The controls of a laboratory chiller sit in a frame on its steel fascia. Datum: the frame's centre on the fascia's front face.

- Fascia: 1 mm sheet, flat for 65 mm above and 90 mm below the datum. Its opening is 132 mm wide, from 47 below to 49.5 above, and must be covered. Its top and bottom are straight in the middle, then fall on arcs of 195.5 mm radius to 41.5 above and below the datum at the sides, with 5.5 mm corners.
- Four 2.2 mm tapping screws from behind enter 5.5 mm: x ±18, 52.4 above and below.
- Control panel: 2 mm thick, 125.2 mm wide, 88 mm high, arched below and straight above. It is cemented in from the front and leans back 6° about a line 5.5 mm below the datum, in the fascia's plane.
- Behind the panel, display, keys and board posts need 98 mm across, from 32.5 below that line to 37 above, and for the two lower posts 49 mm across, down to 37.5 below.

Keys are pressed with 5 N. Mains electrics lie behind, so it must not feed a flame. Wiped with 70 % ethanol. We build 2,000 chillers a year, one frame each.

A leaning dish inside an arched rim can't be folded from sheet, so this is a moulding. ABS V0 is chosen because mains electrics lie behind it.

The rim is 141 × 115 mm, covers the fascia's opening all round and stands 7 mm proud. It is hollow, with 2 mm walls, which keeps it from sinking. Its outer sides slope by 10°.

The dish follows the panel's 6° lean and reaches about 8.5 mm behind the fascia's face at its top. Round its floor runs a ledge, about 5 mm wide at the sides. The panel is cemented to it, and it takes the 5 N of a key press. The window inside the ledge is 117 mm wide and clears display, keys and posts. Above the panel the dish slopes out to the rim.

Four posts inside the rim have 1.7 mm holes, 6 mm deep, so the 5.5 mm of screw doesn't reach the end. Inner corners are rounded to 1 mm, half the wall, and the dish's rear corners to 3 mm, which keeps the wall even.

CAD program (build123d, mm):

```python
"""Surround."""

from build123d import *

PLAN, SIDE, FRONT = Plane.XY, Plane.YZ, Plane.XZ
CUT, KEEP, BOTH = Mode.SUBTRACT, Mode.INTERSECT, (-1, 1)
SURROUND_W = 141
SURROUND_H = 115
SURROUND_ARC = 200
SURROUND_T = 7
SURROUND_WALL, SURROUND_FILLET = 2, 1  # inside corners take half the wall
PANEL_DROP = 5.5
PANEL_TILT = 6
PANEL_UP = 44
PANEL_T = 2
SURROUND_POSTS = [(s * 18, t * 52.4) for s in BOTH for t in BOTH]
PILOT = 1.7
LEAN = Location((0, -PANEL_DROP, 0), (-PANEL_TILT, 0, 0))


def rod(d, z0, z1, places=(Location(),), mode=Mode.ADD):
    """A cylinder along the z axis of each place."""
    with Locations(*places), Locations((0, 0, (z0 + z1) / 2)):
        Cylinder(d / 2, abs(z1 - z0), mode=mode)


def turned(*profile):
    """A round body from its (radius, z) profile."""
    with BuildPart() as body:
        with BuildSketch(FRONT):
            Polygon(*profile, align=None)
        revolve(axis=Axis.Z)
    return body.part


def barrel(inset):
    """The outline of the surround: straight sides, arched top and bottom."""
    with BuildSketch() as outline:
        Rectangle(SURROUND_W - 2 * inset, 2 * SURROUND_H)
        for s in BOTH:
            with Locations((0, s * (SURROUND_ARC - SURROUND_H / 2))):
                Circle(SURROUND_ARC - inset, mode=KEEP)
        fillet(outline.vertices(), max(10 - inset, 2))
    return outline.sketch


def drafted(outline, z0, z1, taper=1):
    """An outline at z0, drawn to z1 with draft."""
    with BuildPart() as body:
        with BuildSketch(PLAN.offset(z0)):
            add(outline)
        extrude(amount=z1 - z0, taper=taper)
    return body.part


def dish(grow):
    """The room that the leaning panel and the slope above it take in the surround, grown by a wall."""
    floor, top, r = -PANEL_T - grow, PANEL_UP + 0.3 + 0.45 * grow, SURROUND_FILLET + grow
    with BuildPart() as wedge:
        with BuildSketch(SIDE) as section:
            Polygon((-70, floor), (top, floor), (top + 23.4, floor + 25), (-70, floor + 25), align=None)
            fillet(section.vertices().sort_by_distance((top, floor))[0], r)
        extrude(amount=SURROUND_W, both=True)
    with BuildPart() as room:
        add(drafted(barrel(7 - grow), SURROUND_T + 1 - 1.4 * grow, -14, 2))
        add(LEAN * wedge.part, mode=KEEP)
        bottom, walls = (room.faces().filter_by(lambda face: (face.normal_at().Z < -0.5) == low).edges() for low in (True, False))
        fillet([edge for edge in bottom if edge in walls], r)
    return room.part


def surround_opening():
    """What the cavity forms inside the rim: the dish and the window in its floor."""
    with BuildSketch() as window:
        add(barrel(12))
        with Locations((0, -24)):
            Rectangle(SURROUND_W, 118, mode=KEEP)
    return dish(0) + (drafted(window.sketch, SURROUND_T, -14, 1) & dish(SURROUND_WALL))


posts, ceiling = [Pos(p) for p in SURROUND_POSTS], SURROUND_T - SURROUND_WALL
with BuildPart() as surround:
    add(drafted(barrel(0), 0, SURROUND_T, 10))
    fillet(surround.edges().group_by(Axis.Z)[-1], 3.5)
    add(drafted(barrel(SURROUND_WALL), 0, ceiling, 10), mode=CUT)
    add(dish(SURROUND_WALL))
    fillet(surround.faces().filter_by(PLAN).sort_by(Axis.Z)[-2].edges(), SURROUND_FILLET)  # both corners of the channel under the rim
    with Locations(*posts):
        add(turned((0, 0), (2.6, 0), (2.7, ceiling + 0.1), (0, ceiling + 0.1)))
    add(surround_opening(), mode=CUT)
    rod(PILOT, 0, SURROUND_T - 1, posts, CUT)

result = surround.part
```
